- Task: pass drive torque from a shaft to a wheel rim, and hold the rim at its distance from the wheel bearing.
- Datum: the bearing's outer face; z outward.
- Shaft: 7.99 mm, with a 2 mm spring pin across it at z = 35. The pin is 16 mm long.
- Bearing: its inner ring is 10.5 mm across, and only this ring may be touched.
- The axle housing surrounds the shaft with a 13 mm hole up to z = 2.
- Rim: a hexagonal socket 17.16 mm across flats, from z = 37 to its floor at z = 41.
- A wheel nut clamps rim and this piece against the bearing.
- Torque: 2 N m at peak, both ways. Wet floor.
- Yearly need: 2.

The nut's force and the wheel's torque take separate paths here. Force runs down a neck 10.4 mm across and 31 long, which passes through the housing's hole and presses on the bearing's inner ring only. Torque runs through the pin into the hexagon.

The hexagon is 17 mm across flats and 10 long: 4 mm enter the rim, and 6 stay outside for the pin. Its pin hole is 2.5 mm, so the pin has play and never carries the clamping force. The pin ends 0.5 mm below each flat. At 2 N m it presses with 2,000 / 12 = 167 N a side on about 8 mm², or 21 MPa, which aluminium bears.

Turning and reaming keep the 8 mm bore square to the end faces. Then the flats are milled and the hole drilled.

The model, in OpenSCAD:

```openscad
// Rear hex.

$fn = 96;

REAR_WHEEL_Y = 189;
REAR_WEB = [6, 13];
// 17 mm wheel hex of 1:8 trucks
HEX_AF = 17;
HEX_D = 18.8;
HEX_LENGTH = 10;
HEX_SOCKET = 4;
HEX_PIN = 6;
WHEEL_SHAFT_D = 8;
HEX_PIN_HOLE = 2.5;
BEARING_688 = [8, 16, 5];
REAR_BEARING_Y = 153;
eps = 0.01;

REAR_HEX = REAR_WHEEL_Y + REAR_WEB[0] + HEX_SOCKET - REAR_BEARING_Y - BEARING_688[2];

module rear_hex(length) {
    r = HEX_D / 2;
    neck = length - HEX_LENGTH;

    difference() {
        intersection() {
            rotate_extrude()
                polygon([
                    [WHEEL_SHAFT_D / 2, 0], [4.9, 0], [5.2, 0.3], [5.2, neck],
                    [r, neck], [r, length - 0.5], [r - 0.5, length],
                    [WHEEL_SHAFT_D / 2, length]
                ]);
            translate([0, 0, -eps])
                cylinder(r = HEX_AF / 2 / cos(30), h = length + 2 * eps, $fn = 6);
        }
        translate([0, -r, length - HEX_PIN])
            rotate([-90, 0, 0])
                cylinder(d = HEX_PIN_HOLE, h = HEX_D);
    }
}

rear_hex(REAR_HEX);
```
